Releasing a slab must take two actions. The operator presses this catch down with a thumb, and only then can the valve's sleeve slide.

The catch sits on an M5 thread at the top of a round, sprung stem. Measure from its axis and the top of its guide bush, x to the right. The catch's underside rests 6 mm above the bush, and is pressed down to it.

The valve's axis runs along x, 27 mm ahead of the stem and 24.8 mm above the bush. On it are:

- a fixed core, 19.85 mm across;
- an upright, from x = -8.5 to 1, reaching from 13 to 41 mm ahead;
- a tube elbow, screwed into the core's end on the upright's left. Its leg, 15 mm across, has its near side at x = -15, and runs 26 mm down from the valve's axis, leaning 20° back toward the stem;
- the sleeve, whose end face stands at x = 15 and moves to x = 1. It is 28 mm across at that end, then 32 mm.

An estimated 30 N pushes the sleeve. Wet, gritty, gloved hands. 300 a year.

A finger on the thumb pad fills the gap that the sleeve has to cross. The whole catch is one flat piece, laser-cut from 7.9 mm stainless plate and tapped M5 for the stem.

**Finger:** 12.5 mm wide in a gap of 14 mm, and 34 mm long, so it reaches past the valve's axis. If the sleeve is pushed too early, it presses the finger against the upright after 1.5 mm. The upright takes most of the force, and spares the stem.

**Thickness:** raised, the finger overlaps the sleeve's end by 3.1 mm and stays 0.9 mm under the core. Pressed down by 6 mm, it lies 0.9 mm below the sleeve's 32 mm body, which can then pass over it.

**Horn:** 4.5 mm wide, on the upright's other side. With the finger it straddles the upright with 0.5 mm of play at each side, so the catch can't turn on its round stem. The horn's outer side stands at x = -13.5, which leaves a gap of 1.5 mm to the elbow's leg, more than the play can take up. A horn 6 mm wide would touch the leg, with no gap. There it could rub or jam, and a catch that sticks down no longer guards the release.

The pad is 27.5 x 22 mm.

The model, in build123d:

```python
"""Safety catch. Its origin is on the stem's axis, in the catch's underside; -y points ahead.

STAY_X and CATCH_X are measured from the middle of the whole lifter.
"""

from build123d import *

PLATE_8 = 7.94
PLATE_10 = 9.53
RIGHT = (1, 0, 0)
BACK = (0, 1, 0)
UP = (0, 0, 1)
STAY_X = 139
SPOOL_SPAN = 98
SPOOL_HALF = SPOOL_SPAN / 2 + PLATE_10
VALVE_TRAVEL = 14
CATCH_X = -189
CATCH_PAD, CATCH_FINGER, CATCH_HORN, CATCH_PLAY = 22, (VALVE_TRAVEL - 1.5, 34), (4.5, 23), 0.5  # the horn stays 1.5 clear of the elbow's leg


def at(point, way=UP, across=None):
    """A place whose z axis points along way, and whose x axis along across."""
    return Location(Plane(origin=point, z_dir=way, x_dir=across or (BACK if way[0] else RIGHT)))


def boss(d, start, way, length, mode=Mode.ADD):
    with Locations(at(start, way)):
        Cylinder(d / 2, length, align=(Align.CENTER, Align.CENTER, Align.MIN), mode=mode)


def drill(d, start, way, depth):
    boss(d, start, way, depth, Mode.SUBTRACT)


def bore(d, z0, z1):
    drill(d, (0, 0, z0), UP, z1 - z0)


(finger, finger_length), (horn, horn_length), half = CATCH_FINGER, CATCH_HORN, CATCH_PAD / 2
inner, outer = -STAY_X - SPOOL_SPAN / 2 - CATCH_X + CATCH_PLAY, -STAY_X - SPOOL_HALF - CATCH_X - CATCH_PLAY
with BuildPart() as p:
    with BuildSketch() as outline:
        Polygon((outer - horn, half), (outer - horn, -horn_length), (outer, -horn_length), (outer, -half),
                (inner, -half), (inner, -finger_length), (inner + finger, -finger_length), (inner + finger, half), align=None)
        fillet(outline.vertices(), 2)
    extrude(amount=PLATE_8)
    bore(5, 0, PLATE_8)

result = p.part
```
